- Three jobs in a height adjuster: it keeps a rising hub from turning, shows the hub's height, and ends its travel.
- Datum: top face of a fixed plate, 8 mm thick, with a 5.2 mm hole for the pin.
- Hub: 5.5 mm thick, with a 5.00 mm through hole on the same axis. Its underside is 15 mm above datum at zero and must stop at 20 mm.
- Fitted from below, through the plate; the top must end flush with the hub's upper face.
- Under the plate a block stands 5.5 mm from the pin's axis.
- Reading: whole millimetres from 0 to 5, against the plate's top face.
- Load: 50 N sideways between plate and hub, either way; a firm finger-turn against the upper stop.
- Slides often, with little grease. 300 a year.

Sliding wear and a press fit call for a hard, accurate pin, so it is turned from 420 stainless, which can be hardened and ground.

The shank is 5.02 mm across: 0.02 mm of press in the hub and 0.18 mm of play in the plate. With the hub at its highest, 50 N acts on a 20 mm arm and bends the pin to about 80 MPa at the hub, far below what 420 carries.

The shank is 33.5 mm long: 5.5 mm in the hub, 15 mm of gap at zero, 8 mm of plate and 5 mm of travel. Below it a head of 6 mm, 1 mm thick, cannot pass the 5.2 mm hole and stops the hub at 5 mm. It clears the block by 2.5 mm.

Six V-grooves, 0.2 mm deep and 1 mm apart, run round the shank from 8 to 13 mm above the head. The top one is level with the plate at zero. Being turned all round, they read from any side, and the pin needs no orientation when pressed.

CAD program (build123d, mm):

```python
"""Scale pin. Origin: on top of its head."""

from math import radians, tan
from build123d import *

BREAK = 0.3  # broken edges
PLATE_TOP = 72.5
PLATE_T = 8
PLATE_BOTTOM = PLATE_TOP - PLATE_T
DIAL_TRAVEL = 5
HEIGHT = 0.35
TRIM = 0.5
COLLAR_T = 1.5
HEIGHT_DIAL_L = 12.5
SHIM_T = 0.5
LOWER_HUB_T = 5.5
PIN_D = 5.02
PIN_HEAD_D, PIN_HEAD_T = 6, 1  # meets the plate at the top of the height scale
PIN_TICK_DEEP = 0.2
HEIGHT_DIAL_Z = PLATE_TOP + COLLAR_T + TRIM + HEIGHT
LOWER_HUB_Z = HEIGHT_DIAL_Z + HEIGHT_DIAL_L + SHIM_T
PIN_Z = PLATE_BOTTOM - DIAL_TRAVEL + HEIGHT
PIN_L = LOWER_HUB_Z + LOWER_HUB_T - PIN_Z
PIN_TICKS = [PLATE_TOP + HEIGHT - PIN_Z - mm for mm in range(DIAL_TRAVEL + 1)]
UP = (Align.CENTER, Align.CENTER, Align.MIN)
DOWN = (Align.CENTER, Align.CENTER, Align.MAX)


def end_edges(part, axis=Axis.Z):
    groups = part.edges().group_by(axis)
    return groups[0] + groups[-1]


half = PIN_TICK_DEEP * tan(radians(30))
with BuildPart() as pin:
    Cylinder(PIN_D / 2, PIN_L, align=UP)
    Cylinder(PIN_HEAD_D / 2, PIN_HEAD_T, align=DOWN)
    chamfer(end_edges(pin), BREAK)
    with BuildSketch(Plane.XZ), Locations(*[(PIN_D / 2, z) for z in PIN_TICKS]):
        Polygon((-PIN_TICK_DEEP, 0), (0, -half), (0, half), align=None)
    revolve(axis=Axis.Z, mode=Mode.SUBTRACT)

result = pin.part
```
